If a shock drives a battery tray backwards, the tray's front ears take it first. This piece backs them up before they bend far. Datum: the tray's rear wall, outer face, at the top of the case floor; y back, z up, mm.
- Tray: 13 kg, 229.6 wide, shocks of 3 g, so up to 383 N. It must seat on its ears at the front without touching here.
- A flange of the tray overhangs to y 13, and screws in it reach down to z 64.
- The case's rear wall begins at y 23.5.
- A wire 4.4 thick crosses behind the tray, with its middle at y 6 and z 22.5.
- It is fixed to the steel floor for good, indoors.
- Needed: 1,000 a year.

A plain angle does this job: 1.2 mm DC01, 100 mm wide, with an upright 25 mm high. It is laser cut, since it has no formed features, folded once, spot welded to the floor and coated with it.

The upright stands 1.5 mm behind the tray, so the ears always seat first. Its rear face is then at 2.7 mm and the wire's front at 3.8 mm, which leaves 1.1 mm. Thicker sheet would soon use that up.

The foot points backwards, away from the tray. It is 14.2 mm long, enough for spot welds, and ends well short of the rear wall. The wire passes above it.

The model, in CadQuery:

```python
"""Tray stop. y = 0 is the front face of the upright, 1.5 behind the tray's rear wall; z = 0 is the top of the case floor."""

import cadquery as cq

T = 1.2
FLANGE = 13
STOP_W = 100
STOP_H = 25

stop = (
    cq.Workplane("YZ")
    .moveTo(0, STOP_H)
    .lineTo(0, 2 * T)
    .tangentArcPoint((2 * T, 0), relative=False)
    .lineTo(T + FLANGE, 0)
    .lineTo(T + FLANGE, T)
    .lineTo(2 * T, T)
    .tangentArcPoint((T, 2 * T), relative=False)
    .lineTo(T, STOP_H)
    .close()
    .extrude(STOP_W / 2, both=True)
)

result = stop
```
